Two sealed housings on a pool robot, one for the battery and one for a motor, each let out a single lead. The hole is much larger than the lead because the lead's plug passes through it.

- Lead: round, 3.2 mm, smooth jacket.
- Hole: 16 mm at the outer face, narrowing by 3° a side over its 6 mm depth to 15.4 mm. It is open behind.
- Tight to IPX7 round both lead and hole.
- A tug on the lead must not pull the seal out, and it must not slip through into the housing.
- One hole faces up, the other sideways.
- Fitted and removed by hand; damp heat and chlorine.
- 40,000 a year, the same piece for both.

A soft tapered bung closes the wide gap and needs no gland nut. Silicone stays elastic in damp heat and is pressed to shape.

The body is 17.7 mm across at the top and has the hole's own 3° taper, so it is squeezed by about 0.85 mm all round over the full 6 mm. The bore is 2.8 mm and grips the 3.2 mm lead along 9.5 mm of length. The plug can't pass this bore, so the seal is threaded onto the lead before the plug is fitted.

Two edges hold it in place. Outside, a flange 19.7 mm across and 1.5 mm thick stops it from going through. Inside, a ring 17.7 mm across springs out behind the 15.4 mm end of the hole and resists a tug. The ring's lower edge is chamfered, so it enters by hand.

The neck between flange and ring is undercut, but the ring stands only 0.3 mm a side proud of it. Soft silicone pulls out of a plain two-part mould past that, with the parting line at the flange. Jaws would leave two seams along the taper, where water could creep in.

The part in build123d (millimetres):

```python
"""Cable seal. A tapered bung that slides along a lead into the hole of either housing; its ring catches behind the hole."""

from math import atan2, cos, radians, tan
from build123d import *

SLIP = 0.2
CABLE_D = 3.2
BUNG_D = 16
BUNG_L = 6


def outline(points, grow=0):
    """A closed outline through corners (x, y) or (x, y, radius), moved outward by grow."""
    if sum(a[0] * b[1] - a[1] * b[0] for a, b in zip(points, [*points[1:], points[0]])) < 0:
        points = points[::-1]
    spots, ends, edges = [Vector(*p[:2]) for p in points], [], []
    for i, point in enumerate(points):
        come, go = (spots[i] - spots[i - 1]).normalized(), (spots[(i + 1) % len(spots)] - spots[i]).normalized()
        turn = atan2(come.cross(go).Z, come.dot(go))
        out = Vector((come + go).Y, -(come + go).X).normalized()
        corner, hand = spots[i] + out * (grow / cos(turn / 2)), 1 if turn > 0 else -1
        r = max(point[2] + hand * grow, 0.3) if point[2:] and point[2] else 0
        lead = r * tan(abs(turn) / 2)
        ends.append((corner - come * lead, corner - out * (hand * r * (1 / cos(turn / 2) - 1)), corner + go * lead))
    for (a, middle, b), (following, _, _) in zip(ends, ends[1:] + ends[:1]):
        if (a - b).length > 1e-6:
            edges.append(Edge.make_three_point_arc(a, middle, b))
        if (b - following).length > 1e-6:
            edges.append(Edge.make_line(b, following))
    return Wire(edges)


def slope(angle):
    return tan(radians(angle))


def section(points, on=Plane.XZ):
    """A half section (radius, height) to revolve."""
    return on * Face(outline(points))


r, grip = BUNG_D / 2 + 0.85, CABLE_D / 2 - 0.2
neck = r - BUNG_L * slope(3)
with BuildPart() as bung:
    revolve(section([(grip, -BUNG_L - 2), (neck - 0.9, -BUNG_L - 2), (neck + 0.3, -BUNG_L - 0.6), (neck + 0.3, -BUNG_L - SLIP), (neck, -BUNG_L - SLIP), (r, 0), (r + 1, 0), (r + 1, 1.5), (grip, 1.5)]), Axis.Z)

result = bung.part
```
